One central fastener pulls a centrifuge rotor and its lid onto the drive shaft. A 10 mm hex socket turns it at 5 N m, which gives 4.3 kN of pull with 2.0 N m of torque reaching the shaft's thread.

All depths are below the seat of its head. The head sits in a cup 5.5 mm deep and must not stand out of it. A clamping sleeve with an M6 thread occupies 4.5 to 18.85 mm and is locked on for good. The shaft's M6 x 1 hole opens at 57 mm, and the engagement must be 8 mm. Between them a loose collar, with an M6 thread from 34.75 to 37.75 mm, is wound on from the tip. It must then float while the fastener rises 8 mm out of the shaft, and still not drop off. Expect ethanol and steam at 121 °C; 800 a year.

Head and shaft thread are one piece, so the torque for the shaft's thread crosses no joint. The length is 57 + 8 = 65 mm.

Between its two M6 threads the bolt has a 4.8 mm neck, from 20 to 47 mm below the head. The collar's thread is wound over the end thread and then floats there. It ends at 37.75 mm, so the bolt can rise 9.25 mm before the threads meet, and it has left the shaft after 8. The end thread then keeps the collar on. Ramps 1.2 mm long lead into both threads.

The neck carries 4,300 / 18.1 = 238 MPa of tension and 93 MPa of shear, 290 MPa combined. Annealed 316 would yield, so the bar is cold-drawn to class A4-80, good for 600 MPa.

It is turned from 10 mm hexagon bar, which leaves the head's flats ready made, and drawn out of the collet in three lengths so that each cut is made close to it. The head is 4 mm high with a 0.4 mm fillet beneath. The bolt is passivated.

The model, in CadQuery:

```python
"""Bolt. z = 0 under the head."""

import math

import cadquery as cq

EDGE = 0.5
THREAD = 6
HEX_AF = 10
BOLT_L, BOLT_HEAD, HEAD_FILLET, THREAD_L, NECK_D, NECK_RAMP = 65, 4, 0.4, 18, 4.8, 1.2
SHANK_L = 20

head_r = HEX_AF / 2 + 1
head = (
    cq.Workplane("XZ")
    .polyline([(0, 0), (head_r, 0), (head_r, BOLT_HEAD - 0.6), (head_r - 1, BOLT_HEAD), (0, BOLT_HEAD)])
    .close()
    .revolve(360, (0, 0), (0, 1))
)
hexagon = cq.Workplane("XY").polygon(6, HEX_AF / math.cos(math.pi / 6)).extrude(BOLT_HEAD)

shank = (
    cq.Workplane("XZ")
    .polyline([
        (0, 0),
        (THREAD / 2, 0),
        (THREAD / 2, NECK_RAMP - SHANK_L),
        (NECK_D / 2, -SHANK_L),
        (NECK_D / 2, THREAD_L - BOLT_L),
        (THREAD / 2, THREAD_L - BOLT_L - NECK_RAMP),
        (THREAD / 2, EDGE - BOLT_L),
        (THREAD / 2 - EDGE, -BOLT_L),
        (0, -BOLT_L),
    ])
    .close()
    .revolve(360, (0, 0), (0, 1))
)

bolt = (
    head.intersect(hexagon)
    .union(shank)
    .edges(cq.selectors.NearestToPointSelector((0, 0, 0)))
    .fillet(HEAD_FILLET)
)

result = bolt
```
